- Two of these hang a battery pod under a toy robot's belly plate. A child fits them without tools.
- Datum: the plate's lower face, on the hole's axis.
- Upward: a 3.8 mm hole through 6.4 mm of plate, then 8.8 mm of free height.
- Downward: the pod's outer face lies 1.2 mm below the datum. Its 3.8 mm hole is 3.2 mm long.
- Inside the pod two cells, 14.5 mm in diameter, lie on either side of the hole. Their axes are 7.8 mm off it and 8.9 mm in from the pod's outer face.
- The pod weighs 60 g. Allow for a jolt of ten times its weight, 6 N. The pins stand 19.2 mm apart, and the pod's centre of gravity lies about 2 mm outside the pair, so the nearer pin takes 7 N.
- The pod must not drop off when the robot is picked up or set down hard.
- 40,000 a year.

A friction peg could creep loose under a hanging weight, so both ends snap behind their holes. A flange of 5.8 mm diameter and 1.2 mm thickness keeps the faces apart. From it rise a 6.4 mm and a 3.2 mm shank, each 3.75 mm thick with 4.4 mm barbs. The barbs slope on their underside, which takes up the slack. They end 1.2 mm past the hole and taper to 3.5 mm, so the lower one fits between the cells.

A 1.2 mm slot lets the prongs close. The short pair is the hard case: each prong bends 0.39 mm over 3.45 mm. Its section is a D, 1.28 mm thick, with the outer skin 0.75 mm from the neutral axis, so the strain is 3 x 0.75 x 0.39 / 3.45² = 7 %. ABS would whiten or crack. Acetal should bear it for a few fittings, which is to be tested.

The pin is moulded lying down, parted along its axis. The mould's halves form both slots and the flats beside the barbs, so no slide is needed. The gate is on the flange.

The model, in build123d:

```python
"""Pod pin. Hangs a pod under a plate: the short shank snaps into the pod, the long one through the plate.
Drawn upside down: +z points down into the pod, and the origin is the middle of the flange, 0.6 mm below the plate."""

from functools import cache
from build123d import *

THICK = 6.4
HOLE = 3.8
SHANK_D, SHANK_SLOT, SHANK_SLOT_L = HOLE - 0.05, 1.2, 5  # of both shanks; the short one's slot stops at the flange
BARB_D, BARB_W, BARB_L, BARB_RAMP, BARB_TIP_D = 4.4, 2.6, 1.2, 0.25, 3.5
FLANGE_D, FLANGE_T = 5.8, 1.2
POD_SOCKET_L = THICK / 2
BASED = (Align.CENTER, Align.CENTER, Align.MIN)


@cache
def barbed(grip):
    """A split shank along +z, whose two barbs snap out behind a hole of that length."""
    tip = grip + BARB_L
    with BuildPart() as part:
        with BuildSketch(Plane.XZ):
            Polygon((0, -0.3), (SHANK_D / 2, -0.3), (SHANK_D / 2, grip), (BARB_D / 2, grip + BARB_RAMP), (BARB_D / 2, grip + BARB_RAMP + 0.15),
                    (BARB_TIP_D / 2, tip), (0, tip), align=None)
        revolve(axis=Axis.Z)
        with Locations((0, 0, grip)):  # flats let the closed barbs through the hole
            with GridLocations(BARB_W + BARB_D, 1, 2, 1):
                Box(BARB_D, BARB_D, BARB_L, align=BASED, mode=Mode.SUBTRACT)
        with Locations((0, 0, max(tip - SHANK_SLOT_L, 0))):
            Box(BARB_D, SHANK_SLOT, tip, align=BASED, mode=Mode.SUBTRACT)
    return part.part


with BuildPart() as part:
    Cylinder(FLANGE_D / 2, FLANGE_T)
    for place, grip in ((Location((0, 0, FLANGE_T / 2)), POD_SOCKET_L), (Location((0, 0, -FLANGE_T / 2), (180, 0, 0)), THICK)):
        with Locations(place):
            add(barbed(grip))

result = part.part
```
